It slides in the cylinder that balances a robot arm, with pressurised oil on the rod's side and air on the other.
- Barrel: honed bore of 50 mm, steel.
- Rod: Ø30, square end with an M16 thread. An M16 × 50 screw from the air side, tightened to 150 N m, clamps the joint over a bonded seal of 16.7 × 24.
- Oil seal: 40 × 50 × 7, one piece, stretched on.
- Two split guide rings, 46.9 × 50 × 4, which keep metal off the barrel.
- Oil at 238 bar, so 30 kN along the rod.
- Stroke 178 mm, many times a minute, with slight side load as the cylinder swings.
- Length up to 40 mm.
- 300 a year.

The guide rings should stand as far apart as the length allows, with the seal between them. At 36 mm long, I put the ring grooves 4 mm from each end and the seal's groove, 8 mm wide, in the middle. Everything round is turned, in ductile iron, which cuts cleanly and won't seize if it ever touches the barrel.

The body is 49.6 mm, so 0.2 mm of room is left all round and the rings do the guiding.

The rod's end sits 8 mm deep in a socket of 30.05 mm, which keeps the two in line. The screw's hole is 16.2 mm, close and only lightly deburred, so that the bonded seal has a full face to lie on. At 150 N m the screw pulls about 47 kN. On the 233 mm² under the bonded seal that is 200 MPa, which the iron can take. But oil also creeps into the socket, as far as the bonded seal, so it pushes piston and screw off the rod over the whole bore: 238 bar on 1963 mm² is 47 kN, not the 30 kN that the rod feels. That leaves nothing in hand, and a screw that pulls a little less lets the joint open. So the screw must be tightened to 210 N m instead of 150. It then pulls about 66 kN, and still 49 kN if friction takes a quarter of that, so the joint stays closed. Under the bonded seal that is 280 MPa, which the iron can take too.

The part in CadQuery (millimetres):

```python
"""Piston."""

import cadquery as cq

PISTON_SEAL = (40, 50, 7)
GUIDE_RING = (46.9, 50, 4)
BORE = 50
ROD_D = 30
PISTON_L, PISTON_PLAY, PISTON_SOCKET = 36, 0.4, 8  # it rides on its guide rings, and stays 30 clear of the welds at the barrel's two ends


def groove(size, toward):
    """The ring to cut for a groove of (diameter, start, width)."""
    d, start, width = size
    return cq.Workplane("XY", origin=(0, 0, start)).circle(toward / 2).circle(d / 2).extrude(width)


PISTON_R = (BORE - PISTON_PLAY) / 2
SCREW_R = 16.2 / 2
SOCKET_R = (ROD_D + 0.05) / 2
SOCKET_Z = PISTON_L - PISTON_SOCKET
EDGE, DEBURR = 0.5, 0.2

PISTON_SECTION = [  # the screw's hole is close and only deburred, so that the bonded seal's bead lies on the face
    (PISTON_R - EDGE, 0),
    (PISTON_R, EDGE),
    (PISTON_R, PISTON_L - EDGE),
    (PISTON_R - EDGE, PISTON_L),
    (SOCKET_R + DEBURR, PISTON_L),
    (SOCKET_R, PISTON_L - DEBURR),
    (SOCKET_R, SOCKET_Z),
    (SCREW_R + DEBURR, SOCKET_Z),
    (SCREW_R, SOCKET_Z - DEBURR),
    (SCREW_R, DEBURR),
    (SCREW_R + DEBURR, 0),
]
PISTON_GROOVE = (PISTON_SEAL[0], (PISTON_L - PISTON_SEAL[2] - 1) / 2, PISTON_SEAL[2] + 1)
GUIDE_GROOVES = [(GUIDE_RING[0], z, GUIDE_RING[2]) for z in (4, PISTON_L - 4 - GUIDE_RING[2])]

piston = cq.Workplane("XZ").polyline(PISTON_SECTION).close().revolve(360, (0, 0, 0), (0, 1, 0))
for size in (PISTON_GROOVE, *GUIDE_GROOVES):
    piston = piston.cut(groove(size, BORE + 1))

result = piston
```
